- Upper shell of a hinged wafer case, 54 mm across. Heights are above the lid's lower edge when shut.
- Base: its lip, outside radius 26.1 mm, reaches up 1.1 mm inside the lid. Crumbs over 0.5 mm must stay in.
- Eight wafers, 38 mm across, reach a height of 2.3 mm.
- Room above the edge: 10.9 mm.
- Hinge axis: 27.7 mm from the centre, at -0.4 mm. Two 3.4 mm barrels are soldered to the lid, either side of a 3 mm barrel, 6.3 mm long, that must turn freely; the hinge is 13 mm long overall.
- A reinforcing band, inside radius 27.05 mm, is soldered on from 0.9 to 4.7 mm.
- A catch strip, 4.8 mm wide, is soldered on 24 degrees from the point opposite the hinge, up to 3.5 mm.
- Open, the lid rests on a table 8.7 mm below the axis. In the hand, 10 N on its edge drives it against a stop.
- Plain top for ornaments; gilded; 10,000 a year.

This is a shallow cup, 8.9 mm deep, drawn from brass C260. The sheet is 0.76 mm thick: it has to bear the stop, and it still leaves 0.61 mm where a flat is milled 0.15 mm deep for the catch.

The outside radius is 27 mm, so the skirt clears the base's lip by 0.14 mm. The skirt is straight for its lowest 4.1 mm, which covers the catch and most of the band.

The top is crowned by 1.5 mm. That stiffens it against popping in and out. The crown lies 9.3 mm from the hinge axis, slightly more than the table, so the open lid rests on it just short of flat. A fine line at 46 mm across frames the plain panel.

A cove milled in the edge seats the soldered barrels with 0.05 mm for solder and clears the turning one by 0.1 mm. Edge, cove and flat are milled in one set-up.

The part in CadQuery (millimetres):

```python
"""Lid, crown down: z = 0 at the top of the crown, the edge at LID_H, the hinge towards -Y.

SEAT_Z and HINGE_Z are heights above the underside of the closed case.
"""

import math

import cadquery as cq

CASE_R = 27
CASE_H = 18  # closed
SEAT_Z = 9.1  # where the lid's edge lands on the base
LID_T, LID_CORNER = 0.76, 1.9
LID_H = CASE_H - SEAT_Z
SKIRT_H = 5.3
PANEL_R, PANEL_STEP = 23, 0.2  # the fine line round the crown
CROWN_H = 1.5
CROWN_R = (PANEL_R**2 + CROWN_H**2) / (2 * CROWN_H)
CENTRE_D, CENTRE_L = 3, 6.3
OUTER_D = 3.4
KNUCKLE_CHAMFER = 0.45
HINGE_Y, HINGE_Z = 27.7, 8.7
HINGE_H = CASE_H - HINGE_Z  # the axis above the lid's crown
SOLDER_GAP, RUNNING_GAP = 0.05, 0.1
LID_COVE = (CENTRE_D / 2 + RUNNING_GAP, OUTER_D / 2 + SOLDER_GAP)
COVE_L = 18  # runs out of the round wall at both ends
COVE_STEP = ((CENTRE_L - KNUCKLE_CHAMFER) / 2, (CENTRE_L + KNUCKLE_CHAMFER) / 2)  # it widens between the knuckles
CATCH_ANGLE = 24  # round the rim, from the point opposite the hinge
CATCH_W = 4.8
CATCH_LEG, FLAT_DEPTH = 3.5, 0.15  # the leg is soldered to a flat on the skirt, its foot on the flat's ledge


def lid_form(height=LID_H):
    """The outside of the lid, as a solid, crown down."""
    corner_z = LID_H - SKIRT_H
    slope = math.atan2(corner_z - CROWN_H - PANEL_STEP, CASE_R - PANEL_R - PANEL_STEP)
    setback = LID_CORNER * math.tan((math.pi / 2 - slope) / 2)  # from the sharp corner to the ends of its rounding
    return (
        cq.Workplane("XZ")
        .moveTo(0, 0)
        .radiusArc((PANEL_R, CROWN_H), -CROWN_R)
        .lineTo(PANEL_R + PANEL_STEP, CROWN_H + PANEL_STEP)
        .lineTo(CASE_R - setback * math.cos(slope), corner_z - setback * math.sin(slope))
        .radiusArc((CASE_R, corner_z + setback), -LID_CORNER)
        .lineTo(CASE_R, height)
        .lineTo(0, height)
        .close()
        .revolve(360, (0, 0, 0), (0, 1, 0))
    )


def shell(form, sheet):
    """A cup of one sheet thickness, open at the top."""
    return form.faces(">Z").shell(-sheet, kind="intersection")


def cove(centre_r, outer_r):
    """The room of the knuckles, along x."""
    half = [(COVE_STEP[0], centre_r), (COVE_STEP[1], outer_r), (COVE_L / 2, outer_r), (COVE_L / 2, 0)]
    return (
        cq.Workplane("XY")
        .polyline(half + [(-x, r) for x, r in reversed(half)])
        .close()
        .revolve(360, (0, 0, 0), (1, 0, 0))
    )


catch_flat = (
    cq.Workplane("XY")
    .box(2 * CATCH_W, 2 * FLAT_DEPTH, 2 * CATCH_LEG)
    .translate((0, CASE_R, LID_H))
    .rotate((0, 0, 0), (0, 0, 1), -CATCH_ANGLE)
)

lid = (
    shell(lid_form(), LID_T)
    .cut(cove(*LID_COVE).translate((0, -HINGE_Y, HINGE_H)))
    .cut(catch_flat)
)

result = lid
```
